Encoder electronics sit a few centimetres from motor windings fed by a switching drive. They need a screen over the board's upper side, connected to the motor frame.

All heights are from the board's top face, positions from its centre.
- Board: 35 mm across, with two 6 mm wide ears and M2 screws at (0, ±19). The screws run into the frame.
- A cable socket, 9.5 mm wide and 4.25 high, has its mouth at x = 13.6. Its plug, 7.5 mm wide and 2.8 high, is centred at height 2.1 and goes in and out along x.
- The cover above is a cone inside: 36.5 mm across at height 3.2, narrowing to 31 mm at its roof, 10.2 high. Round the cone its ceiling is flat, at height 3.2. The board screws stand under that ceiling; their heads with washers are 2.4 high.
- The air inside may pass 80 °C.
- 100,000 a year.

Steel screens magnetic as well as electric fields, so I draw a cup from 0.5 mm DC01 sheet. Tin plating keeps its contact faces conductive. At this volume a blanking and drawing tool is easily paid for.

The cup is 31 mm across and 7.5 mm high, which stays about 1.5 mm inside the cover's cone. Its corner is rounded 1.2 mm inside, a little over twice the sheet, so the metal draws without tearing.

At the foot it turns out into a flange trimmed to the board's outline, ears included. The flange lies flat on the board's rim, and 2.4 mm holes in the ears take the two board screws. These hold the shield and connect it to the frame, so it needs no fixings of its own. On the flange the screw heads reach 0.5 + 2.4 = 2.9 mm, which leaves 0.3 mm under the cover's flat ceiling.

A notch 8.5 mm wide and 5 mm high passes the plug but not the 9.5 mm socket, which stays screened inside. The lead can then be unplugged with the shield in place.

The part in FreeCAD (millimetres):

```python
"""Shield."""

import math
import FreeCAD as App
import Part
from FreeCAD import Vector

CLEARANCE = {2: 2.4, 2.5: 2.9, 3: 3.4}
ENCODER_SCREW_D = 2
STATOR_D = 53
ENCODER_SCREW_Y = 19
EAR_D = 6
EAR_R = 1.2
ENCODER_BOARD_D = 35
SOCKET_L = 4.05  # JST GH, 5 ways
SOCKET_MOUTH = 13.6  # the plug stands out of the shield's notch
SHIELD_D = 31
SHIELD_H = 7.5
SHIELD_T = 0.5
SHIELD_R = 1.2
SHIELD_NOTCH_W = 8.5
SHIELD_NOTCH_H = 5

ENCODER_SCREWS = [(0, ENCODER_SCREW_Y), (0, -ENCODER_SCREW_Y)]


def line(a, b):
    return Part.LineSegment(a, b).toShape()


def arc(a, b, c):
    return Part.Arc(a, b, c).toShape()


def eared(d):
    """A disc with an ear for each of the two encoder screws."""
    r, w = d / 2, EAR_D / 2
    # centre of the fillet between the disc and the ear's side
    cx = w + EAR_R
    cy = math.sqrt((r + EAR_R) ** 2 - cx ** 2)
    tx, ty = cx * r / (r + EAR_R), cy * r / (r + EAR_R)
    a = (math.pi + math.atan2(cy, cx) + math.pi) / 2
    mx, my = cx + EAR_R * math.cos(a), cy + EAR_R * math.sin(a)
    edges = []
    for s in (1, -1):
        def p(x, y):
            return Vector(s * x, s * y, 0)

        edges += [
            arc(p(tx, -ty), p(r, 0), p(tx, ty)),
            arc(p(tx, ty), p(mx, my), p(w, cy)),
            line(p(w, cy), p(w, ENCODER_SCREW_Y)),
            arc(p(w, ENCODER_SCREW_Y), p(0, ENCODER_SCREW_Y + w), p(-w, ENCODER_SCREW_Y)),
            line(p(-w, ENCODER_SCREW_Y), p(-w, cy)),
            arc(p(-w, cy), p(-mx, my), p(-tx, ty)),
        ]
    return Part.Face(Part.Wire(edges))


def shield_form(side, flange_r):
    """The section line of the shield's inside (side 0) or outside (side 1), from the axis out to flange_r."""
    d, height, t = SHIELD_D, SHIELD_H, SHIELD_T
    wall, top, foot = d / 2 - t * (1 - side), height - t * (1 - side), t * side
    r1 = SHIELD_R + t * side
    r2 = SHIELD_R + t * (1 - side)
    k = 1 - math.sqrt(0.5)
    p = [
        Vector(0, 0, top),
        Vector(wall - r1, 0, top),
        Vector(wall - r1 * k, 0, top - r1 * k),
        Vector(wall, 0, top - r1),
        Vector(wall, 0, foot + r2),
        Vector(wall + r2 * k, 0, foot + r2 * k),
        Vector(wall + r2, 0, foot),
        Vector(flange_r, 0, foot),
    ]
    return [line(p[0], p[1]), arc(p[1], p[2], p[3]), line(p[3], p[4]), arc(p[4], p[5], p[6]), line(p[6], p[7])]


section = shield_form(1, STATOR_D / 2) + shield_form(0, STATOR_D / 2)
section.append(line(Vector(0, 0, SHIELD_H - SHIELD_T), Vector(0, 0, SHIELD_H)))
section.append(line(Vector(STATOR_D / 2, 0, 0), Vector(STATOR_D / 2, 0, SHIELD_T)))
profile = Part.Face(Part.Wire(Part.sortEdges(section)[0]))
shield = profile.revolve(Vector(0, 0, 0), Vector(0, 0, 1), 360)
shield = shield.common(eared(ENCODER_BOARD_D).extrude(Vector(0, 0, SHIELD_H)))

# for the plug
notch = Part.makeBox(
    SHIELD_D, SHIELD_NOTCH_W, 2 * SHIELD_NOTCH_H,
    Vector(SOCKET_MOUTH - SOCKET_L, -SHIELD_NOTCH_W / 2, -SHIELD_NOTCH_H),
)
shield = shield.cut(notch)

for x, y in ENCODER_SCREWS:
    shield = shield.cut(Part.makeCylinder(CLEARANCE[ENCODER_SCREW_D] / 2, 2 * SHIELD_H, Vector(x, y, -SHIELD_H)))

result = shield
Part.show(result)
```
